- Job: the upright housing of a laboratory stand. A carriage slides inside it and carries a head out through the front.
- Datum: x from the centre line, y back from the front face.
- Carriage stack: 244 mm tall, starts 79 mm above the column's foot, rises 150 mm. It is 81 mm wide at y = 42 and reaches back to y = 77.
- Its 24 mm wide nose comes forward to y = 0 over the whole travel.
- A sliding end stop, 25.4 mm wide at the front, has 40 mm wide shoulders that pull forward against a face at y = 10. A pad presses on the front face. Clamping force about 500 N.
- Base below and plate above: M6 screws at (±42, 10) and (±35, 90).
- Load: about 30 N forward at the top.
- Indoor bench, wiped with ethanol. 3,000 a year.

The section is the same from end to end, so I extrude it in 6063-T6, saw it to length and paint it. Length is 79 + 244 + 150 = 473 mm.

The front slot is 26 mm wide, which leaves 1 mm on each side of the nose. Its edges turn inward as lips 3 mm thick, ending at y = 10. The end stop's shoulders pull against those ends while its pad bears on the front, so the stop clamps at any height without holes.

Walls are about 3 mm. The plan narrows from 104 mm at the front to 90 mm at the rear and still leaves over 5 mm beside the carriage.

The four corners thicken to 16 mm blocks that carry the screw ports. Each port is tapped M6 for 18 mm at both ends, three diameters, which suits aluminium. The blocks stop short of the carriage at front and back.

The model, in CadQuery:

```python
"""Column. Its foot stands on the base at z = 41, not at z = 0."""

import cadquery as cq

PLINTH_TOP = 41
COLUMN_TOP = 514
COLUMN_HALF, COLUMN_BACK_HALF, COLUMN_DEPTH, COLUMN_WALL = 52, 45, 100, 3
SLOT_HALF, LIP = 13, 10
COLUMN_PORTS, PORT_THREAD = [(-42, 10), (42, 10), (-35, 90), (35, 90)], 18  # screw ports


def mirrored(half):
    """A whole outline from its half at x > 0."""
    return half + [(-x, y) for x, y in reversed(half)]


def upright(points):
    """Picks the upright edges at these points and at their mirror images."""
    return lambda e: any(
        abs(abs(e.Center().x) - x) < 0.01 and abs(e.Center().y - y) < 0.01 for x, y in points
    )


height = COLUMN_TOP - PLINTH_TOP
base = cq.Workplane("XY", origin=(0, 0, PLINTH_TOP))
top = cq.Workplane("XY", origin=(0, 0, COLUMN_TOP))

column_plan = (
    base.polyline(mirrored([(COLUMN_HALF, 0), (COLUMN_BACK_HALF, COLUMN_DEPTH)]))
    .close()
    .extrude(height)
    .edges("|Z")
    .fillet(8)
)

mouth = [(SLOT_HALF, -1)]
tight = [
    (SLOT_HALF, LIP),
    (SLOT_HALF + 3, LIP),
    (SLOT_HALF + 3, COLUMN_WALL),
    (36, COLUMN_WALL),
]
wide = [(36, 16), (29, 84)]
sides = [(48, 16), (43, 84)]
back = [(29, COLUMN_DEPTH - COLUMN_WALL)]

room = (
    base.polyline(mirrored(mouth + tight + wide[:1] + sides + wide[1:] + back))
    .close()
    .extrude(height)
    .edges("|Z")
    .filter(upright(tight + sides + back))
    .fillet(1)
    .edges("|Z")
    .filter(upright(wide))
    .fillet(5)
)

column = (
    column_plan.cut(room)
    .edges("|Z")
    .filter(upright([(SLOT_HALF, 0)]))
    .fillet(1)
)

d = 6

result = (
    column.cut(base.pushPoints(COLUMN_PORTS).circle(2.5).extrude(height))
    .cut(base.pushPoints(COLUMN_PORTS).circle(d / 2).extrude(PORT_THREAD))
    .cut(top.pushPoints(COLUMN_PORTS).circle(d / 2).extrude(-PORT_THREAD))
)
```
